- Sets how fast trapped air leaves the end of an air cylinder, and so how softly it stops.
- Datum: the edge of a 2 mm seat hole in the aluminium cap; z runs outwards along its axis.
- Above the seat is a 5.6 mm bore. Air comes in from its side through a 1.6 mm duct centred at z = 1.3.
- A fixed ring with an M4 x 0.5 thread fills z = 6.5 to 12. Its underside is the stop that keeps the needle in.
- The needle must lift 1.25 mm from shut, be turned by a screwdriver, and never stand out past z = 12.
- A 4 x 1 O-ring seals the bore and holds the setting.
- Proof pressure 13.5 bar; -5 to 70 °C.
- 10,000 a year.

Fine control comes from a slow taper: the radius grows by 0.2 mm for each mm of length. At the full 1.25 mm lift, 2.5 turns, the ring-shaped gap is π/4 × (2² − 1.5²) = 1.4 mm². The duct has 2.0 mm², so the needle governs at every setting. Its tip reaches 2 mm below the seat and stays in the hole when open.

It is turned from C360 brass, which cuts cleanly at this size and runs well in a fine thread. Two 5.5 mm lands hold the O-ring in a 4 mm groove, which squeezes it by 20 per cent.

The upper land's shoulder, at z = 5.25, meets the ring after 1.25 mm. The M4 stem ends at 10.5, so 4 mm of thread is engaged when shut, and the slotted end stays 0.25 mm inside the ring when open.

The part in build123d (millimetres):

```python
"""Cushion needle. z = 0 is the circle on its taper that meets the seat."""

from build123d import *

EDGE = 0.3
RETAINER_Y = 16.5
NEEDLE_BORE_D = 5.6
SEAT_D, SEAT_Y = 2, 10
NEEDLE_THREAD_D = 4
NEEDLE_LIFT = 1.25
NEEDLE_TAPER, NEEDLE_TIP_Z, NEEDLE_NECK_Z = 0.2, -2, 1.5  # from where it meets its seat
NEEDLE_LAND_D, NEEDLE_LAND_L = NEEDLE_BORE_D - 0.1, 0.9
NEEDLE_RING_D = 4
NEEDLE_GROOVE_W = 1.4
NEEDLE_SHOULDER_Z = RETAINER_Y - SEAT_Y - NEEDLE_LIFT
NEEDLE_GROOVE_Z = NEEDLE_SHOULDER_Z - NEEDLE_LAND_L - NEEDLE_GROOVE_W
NEEDLE_RELIEF_D, NEEDLE_RELIEF_W = 3.2, 1.2
NEEDLE_TOP_Z = RETAINER_Y - SEAT_Y + NEEDLE_THREAD_D  # one diameter of thread is engaged when it is shut
NEEDLE_SLOT_W, NEEDLE_SLOT_DEPTH = 1, 1


def section(points, rounds=()):
    """Half section through (radius, z) points, to revolve about z; rounds: (index of a point, fillet radius)."""
    with BuildSketch(Plane.XZ) as half:
        with BuildLine():
            Polyline(*points, close=True)
        make_face()
        for index, radius in rounds:
            fillet(half.vertices().sort_by_distance((*points[index], 0))[0], radius)
    return half.sketch


def band(bore, d, z, width):
    """Half section of a plain ring or a groove that starts at z."""
    return section([(bore / 2, z), (d / 2, z), (d / 2, z + width), (bore / 2, z + width)])


tip, neck = (SEAT_D / 2 + NEEDLE_TAPER * z for z in (NEEDLE_TIP_Z, NEEDLE_NECK_Z))
land, stem, under = NEEDLE_LAND_D / 2, NEEDLE_THREAD_D / 2, NEEDLE_GROOVE_Z - NEEDLE_LAND_L
with BuildPart() as needle:
    revolve(section([
        (0, NEEDLE_TIP_Z), (tip, NEEDLE_TIP_Z), (neck, NEEDLE_NECK_Z), (neck, under), (land, under), (land, NEEDLE_SHOULDER_Z),
        (stem, NEEDLE_SHOULDER_Z), (stem, NEEDLE_TOP_Z - EDGE), (stem - EDGE, NEEDLE_TOP_Z), (0, NEEDLE_TOP_Z)]), Axis.Z)
    revolve(band(NEEDLE_RING_D, NEEDLE_BORE_D, NEEDLE_GROOVE_Z, NEEDLE_GROOVE_W), Axis.Z, mode=Mode.SUBTRACT)
    revolve(band(NEEDLE_RELIEF_D, NEEDLE_BORE_D, NEEDLE_SHOULDER_Z, NEEDLE_RELIEF_W), Axis.Z, mode=Mode.SUBTRACT)
    with BuildSketch(Plane.XY.offset(NEEDLE_TOP_Z)):
        Rectangle(NEEDLE_BORE_D, NEEDLE_SLOT_W)
    extrude(amount=-NEEDLE_SLOT_DEPTH, mode=Mode.SUBTRACT)

result = needle.part
```
